Please design the lid over a drone's battery bay. It keeps rain off electronics and battery sockets, sits in full sun, and comes off at every battery change.

Datum: middle of the deck, z up, y toward the tail. The lid stands on a foam strip 6 mm wide, 440 × 567 mm over its outer edges, pressed down to z 2. Fixed covers close the bay with walls at y ±281.

Four quarter-turn receptacles have their faces at x ±216.5, z 11, y −162 and 138. They face outward and 3° up. Stud grommets need 8 mm holes and put a 1.2 mm rim between lid and face. Battery tops (286 × 118 mm, at y ±209) reach z 47, cables z 60. Nothing may rise above z 300. We build 400 a year.

A shell 440 mm wide and 560 mm long would need a large injection mould, too much for 400 a year. Vacuum forming over one raised tool suits it, and ASA stands sun and rain.

Skirt and ends lean 3°, which matches the receptacles and lets the shell leave the tool. The lower edge lies on the foam at z 2. The ends stop at y ±280, 1 mm from the fixed covers. Their edges are rounded 6 mm so that the sheet is not drawn thin there.

The wall is 1.7 mm, and about 1.4 mm where the roof falls steepest toward the tail. Creases along the sides and a raised band in the middle of the roof stiffen it without solid ribs, which forming cannot make. The roof is highest at z 169 and falls toward both ends, so water runs off.

The four 8 mm holes are drilled in a jig after trimming. As front and rear pairs lie at unlike distances from the middle, the lid locks only one way round.

The part in build123d (millimetres):

```python
"""Dome, the lid over the battery bay. z runs from the ground: the deck, which is z 0 in the brief, lies at DECK = 799.66."""

import functools
import math
from build123d import *

CORNERS = [(-1, -1), (1, -1), (1, 1), (-1, 1)]  # front right, front left, rear left, rear right
PLATE = 2.66
BEAM_W = 30
BEAM_H = 60
BEAM_Z0 = 737
BEAM_Z1 = BEAM_Z0 + BEAM_H
DECK = BEAM_Z1 + PLATE
FRAME_X = 220
SIDE_X = FRAME_X - BEAM_W / 2
BLOCK_YS = (-162, 138)
DOME_WALL = 1.7
SEAM_Y = 281
SEAL_FITTED = 2
DOME = [(-274, 819, 183, 827, 172, 908, 932), (-170, 826, 182, 845, 157, 939, 957), (-40, 831, 180, 856, 148, 954, 969),
        (100, 828, 180, 850, 152, 940, 954), (200, 823, 181, 838, 161, 906, 919), (274, 819, 183, 827, 171, 866, 877)]
DOME_DRAFT, DOME_END_DRAFT, DOME_BAND, DOME_STEP, DOME_EDGE, DOME_SCREW_Z = 3, 3, (72, 92), 6, 6, DECK + 11
DOME_RADII = (10, -8, 20, -20, 24)
STUD_HOLE = 8
STUD_RIM = 1.2


def sin(degrees):
    return math.sin(math.radians(degrees))


def cos(degrees):
    return math.cos(math.radians(degrees))


def tan(degrees):
    return math.tan(math.radians(degrees))


def rod(at, way, d, length, d_end=None):
    plane = Plane(Vector(at), z_dir=Vector(way))
    return Solid.make_cone(d / 2, d_end / 2, length, plane) if d_end else Solid.make_cylinder(d / 2, length, plane)


def bore(at, way, d, depth, lead_in=0):
    """A hole from at along way, in the piece that is being built."""
    add(rod(at, way, d, depth), mode=Mode.SUBTRACT)
    if lead_in:
        add(rod(at, way, d + 2 * lead_in, lead_in, d), mode=Mode.SUBTRACT)


def spot(place, *point):
    return (place * Pos(*point)).position


def way(place, *direction):
    return spot(place, *direction) - place.position


def skirt_x(z, inset=0):
    return FRAME_X - (z - DECK) * tan(DOME_DRAFT) - inset / cos(DOME_DRAFT)


SKIRT_OUT = Vector(cos(DOME_DRAFT), 0, sin(DOME_DRAFT))
BLOCK_FACE = Vector(skirt_x(DOME_SCREW_Z, DOME_WALL + STUD_RIM) - SIDE_X, 0, DOME_SCREW_Z - DECK)


def dome_section(row, inset, low):
    """The outline across the dome at one y: skirt, crease, shoulder and the raised band. Toward the ends it leans in, for draft."""
    y, skirt, crease_x, crease_z, shoulder_x, shoulder_z, crown = row
    corners = [(skirt_x(low), low), (skirt_x(skirt), skirt), (crease_x, crease_z), (shoulder_x, shoulder_z),
               (DOME_BAND[1], crown - DOME_STEP - 1), (DOME_BAND[0], crown), (-DOME_BAND[0], crown)]
    points = [Vector(x, 0, z) for x, z in corners]
    inward = [Vector(-w.Z, 0, w.X).normalized() for w in (b - a for a, b in zip(points, points[1:]))]
    lean = lambda p: Vector(p.X, y * (1 - (p.Z - DECK) * tan(DOME_END_DRAFT) / SEAM_Y), p.Z)
    rim = start = lean(Vector(skirt_x(low, inset), 0, low))
    edges = []
    for corner, m, n, radius in zip(points[1:], inward, inward[1:], DOME_RADII):
        centre = corner + (m + n) * (radius / (1 + m.dot(n)))
        p, q, r = (lean(centre - v.normalized() * (radius - inset)) for v in (m, m + n, n))
        edges += [Edge.make_line(start, p), Edge.make_three_point_arc(p, q, r)]
        start = r
    span = lambda p: Edge.make_line(p, (-p.X, p.Y, p.Z))
    return Wire([span(rim), *edges, span(start), *[e.mirror(Plane.YZ) for e in edges]])


@functools.cache
def dome_body(inset=0, low=DECK + SEAL_FITTED):
    body, r = Solid.make_loft([dome_section(row, inset, low) for row in DOME]), DOME_EDGE - inset
    ends = [Solid.make_loft([dome_section((y + math.copysign(r * sin(a), y), *rest), inset + r * (1 - cos(a)), low) for a in range(0, 91, 18)])
            for y, *rest in (DOME[0], DOME[-1])]
    return body.fuse(*ends)


BLOCKS = [Pos(sx * SIDE_X, BLOCK_YS[sy > 0], DECK) * Rot(0, 0, 180 * (sx < 0)) for sx, sy in CORNERS]
DOME_HOLES = [(spot(block, *(BLOCK_FACE + SKIRT_OUT * STUD_RIM)), way(block, *SKIRT_OUT)) for block in BLOCKS]

with BuildPart() as dome:
    add(dome_body())
    add(dome_body(DOME_WALL, DECK - 12), mode=Mode.SUBTRACT)
    for at, out in DOME_HOLES:
        bore(at - out, out, STUD_HOLE, 3 * DOME_WALL)

result = dome.part
```
